The landing leg of a drone swings up in flight. It turns on this part, between two side plates.

- Leg block: 25 mm wide, with a 6 mm bore right through. It swings 75 degrees at every take-off and landing.
- Side plates: 1.9 mm thick, 25.4 mm apart inside. Each has a 3.4 mm hole on the pivot line for an M3 x 8 screw. The part must hold the plates at that distance, so that the leg is never pinched.
- Landing: 107 N upward on the leg, up to 215 mm from the middle along the pivot line. This couple puts about 900 N on each end.
- Wet grass, dust, no regular greasing.
- Removable for service with common tools.
- 600 a year.

The plates need a spacer and the leg needs an axle, and one part can be both. It is a plain round bar, exactly 25.4 mm long, turned from 303 stainless against rust. When the screws are tight the plates clamp its ends, and the 25 mm block keeps 0.4 mm of side play.

The diameter is 5.94 mm, which gives 0.06 mm of clearance in the bore. The block supports it along nearly its whole length, so it hardly bends.

Both ends are tapped M3. The thread is 7.5 mm deep, more than the 6.1 mm that the screw reaches past the plate, and the core hole goes on to 9.5 mm for the tap. If the clamped faces slip, 900 N on the screw's 5 mm² gives 180 MPa in shear, so this joint belongs in the landing test. Small chamfers help the pin into the bore.

For service, one plate is unscrewed and taken off. The other plate's remaining screws are then undone, all but the one in the pin, and the plate draws the pin out of the block. That bares its whole 25.4 mm, so padded pliers can hold it while the last screw is undone.

The model, in build123d:

```python
"""Leg pin."""

from build123d import *

LEAD_IN = 0.3
CHEEK_GAP = 25.4
LEG_PIN_D = 6
LEG_PLAY = 0.06
TAP_DEEP, CORE_DEEP = 7.5, 9.5  # blind M3 holes

with BuildPart() as pin:
    Cylinder((LEG_PIN_D - LEG_PLAY) / 2, CHEEK_GAP)
    chamfer(pin.edges().filter_by(GeomType.CIRCLE), LEAD_IN)
    with Locations(*[Plane(origin=(0, 0, s * CHEEK_GAP / 2), z_dir=(0, 0, s)) for s in (-1, 1)]):
        CounterBoreHole(1.25, 1.5, TAP_DEEP, depth=CORE_DEEP)

result = pin.part
```
